Midway through a servo's gear train, a slim pinion carries a pressed-on driving wheel and turns a 48-tooth wheel at 4.8:1. At stall it passes about 0.27 N·m, and it runs at 756 rpm unloaded, in grease. Two bronze bushes of 2 mm bore support it, each 2.3 mm deep with a small countersink at the mouth; their thrust faces are at z = 0 and z = 5.2, facing each other. The driving wheel's hub, 1.7 mm thick, goes at the lower end, and the 48-tooth wheel (module 0.3, shift -0.6) lies at z 2.05 to 5.05 with its axis 8.7 mm away. Yearly need: 3,000.

The ratio asks for 10 teeth, with a shift of +0.6 against undercut. Their root circle is only 2.61 mm, so a bore for a 2 mm pin would leave 0.3 mm of wall. I make the pinion solid, with its own journals.

At stall the teeth carry 0.27 N·m / 1.41 mm = 191 N, which calls for case-hardened 16MnCr5. The blank is turned and then hobbed end to end; the journals are smaller than the root, so the hob passes over them. Journals and hub seat are ground in one holding after hardening, which keeps the pressed wheel true to the bearings.

The journals are 1.988 mm across and 2.2 mm long, with 0.15 mm fillets that run into the bushes' countersinks.

The lowest 1.8 mm of tooth is cut down to 3.5 mm and keys the driving wheel. This is 0.1 mm longer than the hub, so the hub stays off the bush. The working teeth take the next 3.3 mm, and 0.1 mm of end play remains.

The model, in CadQuery:

```python
"""Second pinion."""

import math
import cadquery as cq

EDGE = 0.2
SECOND_PINION = (0.3, 10, 0.6, 3.9, 0.008)
PRESSURE_ANGLE = 20
SECOND_STUB_D = 3.5
THRUST_STEP = 0.1
GEAR_LEAD = 0.15
SECOND_PINION_B = 3.3
BELL_ROOF = 1.7
JOURNAL_D, JOURNAL_L, JOURNAL_R = 1.988, 2.2, 0.15  # the second pinion is too slim to bore for a pin of 2 and turns on its own journals
SECOND_STUB_L = THRUST_STEP + BELL_ROOF


def polar(r, angle):
    return r * math.cos(angle), r * math.sin(angle)


def root_d(gear):
    module, teeth, shift, *_ = gear
    return module * (teeth - 2.5 + 2 * shift)


def gear_outline(gear):
    """Involute teeth, the first on +X."""
    module, teeth, shift, full_d, thinning = gear
    alpha, pitch = math.radians(PRESSURE_ANGLE), 2 * math.pi / teeth
    base, root, tip = module * teeth / 2 * math.cos(alpha), root_d(gear) / 2, full_d / 2
    start = max(base, root)

    def half(r):
        roll = math.acos(min(base / r, 1))
        return (math.pi / 2 + 2 * shift * math.tan(alpha) - thinning / module) / teeth + math.tan(alpha) - alpha - math.tan(roll) + roll

    flank = [start + (tip - start) * (k / 5) ** 1.5 for k in range(6)]
    outline = cq.Workplane("XY").moveTo(*polar(root, -half(start)))
    for at in (k * pitch for k in range(teeth)):
        rising = [polar(r, at - half(r)) for r in flank]
        falling = [polar(r, at + half(r)) for r in reversed(flank)]
        if start > root:
            outline = outline.lineTo(*rising[0])
        outline = (
            outline.spline(rising[1:], includeCurrent=True)
            .threePointArc(polar(tip, at), falling[0])
            .spline(falling[1:], includeCurrent=True)
        )
        if start > root:
            outline = outline.lineTo(*polar(root, at + half(start)))
        outline = outline.threePointArc(polar(root, at + pitch / 2), polar(root, at + pitch - half(start)))
    return outline.close()


def pinion_teeth(gear, face, stub_d, stub_l):
    """Shortened teeth from z = 0, then the working teeth; the step between them stops the wheel."""
    shortening = (
        cq.Workplane("XZ")
        .polyline([(stub_d / 2 - GEAR_LEAD, 0), (stub_d, 0), (stub_d, stub_l), (stub_d / 2, stub_l), (stub_d / 2, GEAR_LEAD)])
        .close()
        .revolve(360, (0, 0, 0), (0, 1, 0))
    )
    return gear_outline(gear).extrude(stub_l + face).cut(shortening)


length = SECOND_STUB_L + SECOND_PINION_B
result = (
    cq.Workplane("XY", origin=(0, 0, -JOURNAL_L))
    .circle(JOURNAL_D / 2)
    .extrude(length + 2 * JOURNAL_L)
    .edges("%CIRCLE")
    .chamfer(EDGE)
    .union(pinion_teeth(SECOND_PINION, SECOND_PINION_B, SECOND_STUB_D, SECOND_STUB_L))
    .edges("%CIRCLE")
    .filter(lambda e: abs(e.radius() - JOURNAL_D / 2) < 1e-4 and min(abs(e.Center().z), abs(e.Center().z - length)) < 1e-4)
    .fillet(JOURNAL_R)
)
```
